Six sensor cans in a flying air monitor stand on a board by their pins and need steadying at the top, close under the box's roof. Each can is 20 mm across and 20 mm high, and its top ends 2 mm below the roof. Over each is a 20 mm vent with a 26 mm membrane, 0.3 mm thick, stuck to the roof. With x along the box, the vents lie at x = 0, −31 and −62 mm, y = ±17.5 mm. The roof has 3.4 mm screw holes at (−92, −31) and (−46.5, 0). The end wall is at x = −102, and another sensor starts at x = 22. The board is pushed up from below with all cans fitted, out of sight. Air must pass round the cans, and vibration never stops. 100 a year.

Blind assembly and free air flow decide the shape, and printed PA12 makes its six flared sleeves in one piece.

A plate 112 x 72 mm and 1.6 mm thick lies against the roof, with shallow recesses for the membranes. Each sleeve has a 23 mm bore and hangs 13 mm down. Three ribs, 2 mm thick, stand inside it and leave the can 0.2 mm of play all round. They steady it against vibration, and air passes between them.

Over their lower 8 mm the ribs slope outwards, so a can that arrives more than 3 mm off centre is still led in. The sleeves flare with them to 30 mm outside. That is the most the 31 mm pitch allows with a 1 mm gap. Two bosses, 10 mm long with 2.3 mm pilot holes, take tapping screws through the roof.

The part in CadQuery (millimetres):

```python
"""Cell holder."""

import cadquery as cq

PRINT_PLAY = 0.3
VENT_PITCH = 31
VENT_ROWS = 35
VENTS = [(-i * VENT_PITCH, j * VENT_ROWS / 2) for i in range(3) for j in (-1, 1)]
HOLDER_SCREWS = [(-92, -31), (-1.5 * VENT_PITCH, 0)]
MEMBRANE_D, MEMBRANE_T = 26, 0.3  # under each vent: it passes gas and keeps rain out
HOLDER_T, HOLDER_H, HOLDER_RAMP, HOLDER_FLARE, HOLDER_BOSS = 1.6, 13, 8, 2, 10
CELL_D = 20

bore, wall, grip, knee = CELL_D / 2 + 1.5, 1.5, CELL_D / 2 + 0.2, HOLDER_RAMP - HOLDER_H
mouth = bore + HOLDER_FLARE
rib = (
    cq.Workplane("XZ")
    .polyline([(grip, 0), (bore + wall / 2, 0), (bore + wall / 2, knee), (mouth + wall / 2, -HOLDER_H), (mouth + 0.1, -HOLDER_H), (grip, knee)])
    .close()
    .extrude(1, both=True)
)

# three ramped ribs lead each cell in and steady it, and the air passes between them
sleeve = (
    cq.Workplane("XZ")
    .polyline([(bore, 0), (bore + wall, 0), (bore + wall, knee), (mouth + wall, -HOLDER_H), (mouth, -HOLDER_H), (bore, knee)])
    .close()
    .revolve(360, (0, 0, 0), (0, 1, 0))
)
for a in (90, 210, 330):
    sleeve = sleeve.union(rib.rotate((0, 0, 0), (0, 0, 1), a))

holder = (
    cq.Workplane("XY", origin=(-41, 0, -HOLDER_T))
    .box(112, 72, HOLDER_T, centered=(True, True, False))
    .edges("|Z")
    .fillet(5)
    .cut(cq.Workplane("XY").pushPoints(VENTS).circle(bore + wall / 2).extrude(-HOLDER_T))
)
for x, y in VENTS:
    holder = holder.union(sleeve.translate((x, y, 0)))
holder = (
    holder
    .cut(cq.Workplane("XY").pushPoints(VENTS).circle(MEMBRANE_D / 2 + PRINT_PLAY).extrude(-MEMBRANE_T))
    .union(cq.Workplane("XY").pushPoints(HOLDER_SCREWS).circle(3.5).extrude(-HOLDER_BOSS))
    .cut(cq.Workplane("XY").pushPoints(HOLDER_SCREWS).circle(1.15).extrude(-HOLDER_BOSS))
)

result = holder
```
